Design a disposable 50 µL robot tip for water and ethanol; 48 million a year. Depths are from its rim.

- **Robot stud:** bore 6.8 mm to a stop at 5 mm, then 5.8 mm to 7.5 mm; tapers up to 0.1 mm. O-ring groove at 2.9 mm, radius 0.6, 0.2 deep; above it the bore may be wider. The stud presses 15 N on the stop and senses liquid electrically: under 10 kΩ to the orifice. A ring ejects the tip by its rim.
- **Tray:** its face is at 8.2 mm. The hole is 6.85 mm, narrowing to 6.68 over 8 mm, with a 7.15 mm mouth. Neighbours stand 9 mm away. Depth ends at 55 mm.
- **Filter plug:** 5.2 x 3 mm, pressed in from above, 0.1 to 0.25 mm tight, its top below 8.5 mm. Leave 2 mm of air under it.

The tip must reach 30 mm into a 4 mm bore, its last 4 mm into 1.5 mm.

Sensing through the stud settles the material: thin-wall medical polypropylene filled with carbon black, under 25 Ω cm, which gives about 5 kΩ along the stem. The tip is injection moulded in one piece.

The 8.2 mm collar rests on the tray by its shoulder. The neck below is 6.6 mm, 0.25 mm smaller than the hole and tapered like it. Inside, a 0.25 mm ledge stops the filter, and the seat starts at 5.0 mm to grip it.

Below the ledge the bore holds 83 µL, and 50 µL stops 4.2 mm short of the filter. The stem is 3.2 mm across at 34 mm up and 0.9 mm at the point, with walls of 0.45 down to 0.25 mm. Such a point bends easily; reach demands it.

The groove traps the mould's core. Widening the bore above it to 6.95 mm cuts the stretch in stripping from 5.9% to 3.6%.

The part in OpenSCAD (millimetres):

```openscad
// Tip. z = 0 at the orifice; the rim, from which the brief's depths run down, is at z = TIP_L.

$fn = 96;

DRAFT = 0.6;
TIP_L = 50.4;
COLLAR_D = 8.2;
COLLAR_H = 8.2;
POINT_D = 0.9;
ORIFICE_D = 0.4;
STEM = [[4.5, 1.4, 0.7], [12, 1.7, 1], [34, 3.2, 2.3]];  // height, outside, bore
MOUTH_D = 7.4;
MOUTH_H = 0.8;
BORE_D = 6.8;  // coupling of the robot's O-ring stud
STOP_DEPTH = 5;
GUIDE_D = 5.8;
GUIDE_DEPTH = 7.5;
GROOVE_R = 0.6;  // O-ring groove above the stop
GROOVE_DEPTH = 0.2;
GROOVE_RISE = 2.1;
RELEASE_D = 6.95;  // a gentle flank and a wider bore above the groove free the O-ring, and the core
GROOVE_FLANK = 30;
NECK_D = 6.6;  // the neck guides the tip in the tray's hole
NECK_H = 5.2;
NECK_R = 0.2;
FILTER_D = 5.2;
FILTER_PRESS = 0.2;
LEDGE_W = 0.25;
SHOULDER_Z = TIP_L - COLLAR_H;
SEAT_Z = SHOULDER_Z - NECK_H;
STOP_Z = TIP_L - STOP_DEPTH;

ARC_STEPS = 16;
eps = 0.01;

function slope(height, angle = DRAFT) = height * tan(angle);

// Points of an arc, both ends included
function arc(centre, r, from, to) =
    [for (i = [0:ARC_STEPS])
        let (a = from + (to - from) * i / ARC_STEPS)
        centre + r * [cos(a), sin(a)]];

// The room inside a tip: liquid below, then the filter seat and the coupling.
module tip_bore_profile() {
    guide_z = TIP_L - GUIDE_DEPTH;
    groove_z = STOP_Z + GROOVE_RISE;
    seat_r = (FILTER_D - FILTER_PRESS) / 2;
    groove_h = sqrt(pow(GROOVE_R, 2) - pow(GROOVE_R - GROOVE_DEPTH, 2));
    centre = [BORE_D / 2 + GROOVE_DEPTH - GROOVE_R, groove_z];
    flank = centre + GROOVE_R * [cos(GROOVE_FLANK), sin(GROOVE_FLANK)];
    lip_z = flank[1] + slope(flank[0] - RELEASE_D / 2, 90 - GROOVE_FLANK);

    polygon(concat(
        [[-eps, TIP_L + eps], [-eps, -eps], [ORIFICE_D / 2, -eps], [ORIFICE_D / 2, 0]],
        [for (s = STEM) [s[2] / 2, s[0]]],
        [
            [seat_r - LEDGE_W, SEAT_Z],
            [seat_r, SEAT_Z],
            [seat_r + slope(NECK_H), SHOULDER_Z],
            [GUIDE_D / 2 - slope(STOP_Z - guide_z), guide_z],
            [GUIDE_D / 2, STOP_Z],
            [BORE_D / 2 - slope(GROOVE_RISE - groove_h), STOP_Z]
        ],
        arc(centre, GROOVE_R, -asin(groove_h / GROOVE_R), GROOVE_FLANK),
        [
            [RELEASE_D / 2, lip_z],
            [RELEASE_D / 2 + slope(TIP_L - MOUTH_H - lip_z), TIP_L - MOUTH_H],
            [MOUTH_D / 2, TIP_L],
            [MOUTH_D / 2, TIP_L + eps]
        ]
    ));
}

module tip_outline() {
    // centre of the fillet between the drafted neck and the shoulder
    neck_centre = [NECK_D / 2 - slope(NECK_R) + NECK_R / cos(DRAFT), SHOULDER_Z - NECK_R];

    polygon(concat(
        [[0, 0], [POINT_D / 2, 0]],
        [for (s = STEM) [s[1] / 2, s[0]]],
        [[NECK_D / 2 - slope(NECK_H), SEAT_Z]],
        arc(neck_centre, NECK_R, 180 - DRAFT, 90),
        [
            [COLLAR_D / 2 - slope(COLLAR_H), SHOULDER_Z],
            [COLLAR_D / 2, TIP_L],
            [0, TIP_L]
        ]
    ));
}

module tip() {
    rotate_extrude()
        difference() {
            tip_outline();
            tip_bore_profile();
        }
}

tip();
```
